Inside a small steel clip, a 10 x 3 copper busbar has to be pressed up against two jaws so that it neither rattles nor loses contact. Design the part that presses it.

Take zero at the clip's rivet, on top of the floor. The floor runs from -4.7 to +14.8; 6.5 of its width is flat, and the walls are 8 apart. The rivet's shank is 3, its head 5.2 across and 1.8 high. From +13.7 outward, a staked lug stands 0.3 above the floor.

The bar slides in from the minus side, its underside at height 4.1 as it passes the mouth. It settles with its middle at +7.3 and its underside at 4.4. It can be pushed down to 4.0, and this must do no harm.

Cables press down on the bar with 20 N, which must not take it off the jaws. Pushing the bar in may take 60 N. Quantity: 50,000 a year.

Only 4.7 mm lies between the rivet's head and the bar's middle, too little for a straight leaf: 0.85 of travel would strain 0.6 strip by 3.5%. So the spring runs along the floor, folds back over itself with an inside radius of 1.4, and presses with a hump at +6.9. The fold then shares the bending.

The hump's free top is at 4.85. The seated bar presses it down by 0.45, for an estimated 32 N, above the 20 N load. At the lowest position it moves 0.85 and gives about 61 N: 61 × 7.4 / 0.456 = 990 MPa before the curvature factor. That calls for hardened strip, here 420 stainless at 50 HRC, 0.6 thick and 7.6 wide, formed soft on a multi-slide.

The free end slopes down at 22.5° to below the bar's path, so the bar rides up it. The seat is narrowed to 6.5 to lie flat between the clip's bend radii, and has a 3.1 hole for the rivet.

The part in CadQuery (millimetres):

```python
"""Pressure spring.

The origin is the middle of the strip's thickness at the seat's free end: 4.5 to the minus side of the rivet
and 0.3 above the clip's floor. LEAF_X and CLIP_RIVET_X serve only for that distance of 4.5.
"""

from math import cos, radians, sin, tan
import cadquery as cq

WIDTH = 10
SHEET, SHEET_R = 1, 0.75  # the clip's thickness and inside radius
FOLD = SHEET + SHEET_R
SPRING_T, SPRING_W = 0.6, 7.6
SPRING_R = 1.5 * SPRING_T
LEAF_X = 80.5
LEAF_R = 1.4
LEAF_LOOP = LEAF_R + SPRING_T / 2
LEAF_FLATS, LEAF_TURNS = [17.1, 5.8, 2.6], [(171.5, LEAF_R), (31, SPRING_R)]  # seat, arm and lead-in
SEAT_W, SEAT_TURN = WIDTH - 2 * FOLD, 30  # as narrow as the clip's floor for so many degrees of the fold
CLIP_RIVET_X = 85
HOLE_D = 3.1


def bent_strip(width, thickness, flats, turns):
    """A strip whose middle leaves the origin along +x; positive turns go toward +z."""
    x, z, heading = flats[0], 0, 0
    path = cq.Workplane("XZ").moveTo(0, 0).lineTo(x, z)
    for (turn, radius), flat in zip(turns, flats[1:]):
        r = radius + thickness / 2
        cx, cz = x - r * sin(heading), z + r * cos(heading)
        middle = heading + radians(turn) / 2
        heading += radians(turn)
        x, z = cx + r * sin(heading), cz - r * cos(heading)
        path = path.threePointArc((cx + r * sin(middle), cz - r * cos(middle)), (x, z))
        x, z = x + flat * cos(heading), z + flat * sin(heading)
        path = path.lineTo(x, z)
    return cq.Workplane("YZ").rect(width, thickness).sweep(path.wire())


seat, lean = LEAF_FLATS[0], 2 * LEAF_LOOP * tan(radians(SEAT_TURN))
leaf = bent_strip(SPRING_W, SPRING_T, LEAF_FLATS, LEAF_TURNS)
for y in (-SEAT_W / 2, SEAT_W / 2 + FOLD):  # beside the seat
    leaf = leaf.cut(
        cq.Workplane("XZ", origin=(0, y, 0))
        .polyline([(0, LEAF_LOOP), (0, -LEAF_LOOP), (seat + lean, -LEAF_LOOP), (seat, LEAF_LOOP)])
        .close()
        .extrude(FOLD)
    )
leaf = leaf.cut(
    cq.Workplane("XY").center(CLIP_RIVET_X - LEAF_X, 0).circle(HOLE_D / 2).extrude(SPRING_T, both=True)
)

result = leaf
```
